Turning this part lets the load down on a 2-tonne hydraulic jack. It presses a 6 mm ball onto a port; backed off, it frees the ball. Depths are measured inward from the face of the valve bore.

- Bore: 10 mm across to 6.5 mm deep, M8x1 to 17.5 mm, then a 7 mm chamber.
- Shut, the ball's centre is 22.6 mm deep. Oil at 44 MPa pushes it outward with about 330 N.
- The chamber holds tank oil at no pressure, which must flow past the part's inner end. An O-ring, 7.5 x 1.5 mm, keeps it in, also with the part two turns open.
- The user turns it with a slotted 20 mm tube, which grips a 4 x 20 mm spring pin set across the part, 8 mm outside the face.
- Used outdoors, in rain and dirt.
- 50,000 a year.

The ball bears hard on one small spot, so the screw is C45, turned from bar, with only its nose hardened. It is zinc-plated 5 µm thick, as blackening, even when oiled, holds rust off only briefly in rain. The plating adds 0.01 mm to the stem, which still turns freely in its bore, and an M8x1 thread cut to 6g has room for it. Plating also drives hydrogen into the hardened nose, which could then crack under the ball, so the screw is baked at about 200 °C for some hours straight after plating.

The stem is 9.94 mm across before plating and stands 12 mm out of the face, enough to carry the spring pin in a 4 mm cross hole. The O-ring sits in a groove 2 mm wide with a 7.6 mm root. That leaves 1.2 mm for a 1.5 mm cord, a squeeze of 20%. The groove starts 2.5 mm deep, so after two turns, or 2 mm, the ring is still inside the bore. As the seal land is larger than the thread, the ring never crosses the bore's thread. It does pass the screw's own thread on its way to the groove, so it is slipped on over a thin sleeve.

Behind a 1.5 mm relief come 9 mm of M8x1 thread. The nose is 5 mm across and ends flat at 19.6 mm, where it meets the ball. In the 7 mm chamber it leaves a 1 mm gap all round for the oil.

Nothing stops the screw from being wound right out; that keeps it simple.

The model, in CadQuery:

```python
"""Release screw, drawn before its 5 µm zinc plating."""

import math
import cadquery as cq

PLAY = 0.06  # of sliding fits, off the shaft
DRILL_POINT = 118
BREAK = 0.5
CHAMFER = 0.7
RISER_D = 3
STEM_D, STEM_OUT, CENTRE_D = 10, 12, 2
CROSS_PIN_AT = 8
SPRING_PIN_D = 4  # nominal diameter: that of the drilled hole
RELEASE_M, FINE_PITCH, RELEASE_BALL, NOSE_D = 8, 1, 6, 5  # M8x1
RELEASE_DEPTH = 24
RELEASE_GROOVE_AT, RELEASE_SHOULDER, RELEASE_THREAD_END = 2.5, 5.5, 16
STEM_GROOVE_W = 2
STEM_GROOVE_DEPTH = 1.2
RELIEF_W = 1.5


def tan(degrees):
    return math.tan(math.radians(degrees))


def point_length(d):
    return d / 2 / tan(DRILL_POINT / 2)


def seated(ball, bore, throat):
    """How far past the end of a drilled bore the centre of a ball lies on the drill's cone."""
    half = math.radians(DRILL_POINT / 2)
    if ball * math.cos(half) > throat:
        return point_length(bore) - ball / 2 / math.sin(half)
    return point_length(bore - throat) - math.sqrt(ball**2 - throat**2) / 2


def turned(*outline):
    """A solid of revolution about z from (diameter, z) corners."""
    return (
        cq.Workplane("XZ")
        .polyline([(d / 2, z) for d, z in outline])
        .close()
        .revolve(360, (0, 0, 0), (0, 1, 0))
    )


RELEASE_BALL_AT = RELEASE_DEPTH + seated(RELEASE_BALL, RELEASE_M - FINE_PITCH, RISER_D)


def valve_screw(head_d, top, groove, shoulder, m, end):
    """Corners of a sealed screw from its top to its thread's end; depths count down from z = 0."""
    d, root, relief = head_d - PLAY, head_d - 2 * STEM_GROOVE_DEPTH, m - 1.5 * FINE_PITCH
    return [(d - 2 * BREAK, top), (d, top - BREAK), (d, -groove), (root, -groove), (root, -groove - STEM_GROOVE_W), (d, -groove - STEM_GROOVE_W),
            (d, -shoulder), (relief, -shoulder), (relief, -shoulder - RELIEF_W), (m, -shoulder - RELIEF_W), (m, CHAMFER - end), (m - 2 * CHAMFER, -end)]


tip = RELEASE_BALL / 2 - RELEASE_BALL_AT
screw = turned(
    (0, STEM_OUT - CENTRE_D / 2),
    (CENTRE_D, STEM_OUT),
    *valve_screw(STEM_D, STEM_OUT, RELEASE_GROOVE_AT, RELEASE_SHOULDER, RELEASE_M, RELEASE_THREAD_END),
    (NOSE_D, -RELEASE_THREAD_END),
    (NOSE_D, tip),
    (0, tip),
)
cross_hole = (
    cq.Workplane("XZ", origin=(0, 0, CROSS_PIN_AT))
    .circle(SPRING_PIN_D / 2)
    .extrude(STEM_D / 2, both=True)
)

result = screw.cut(cross_hole)
```
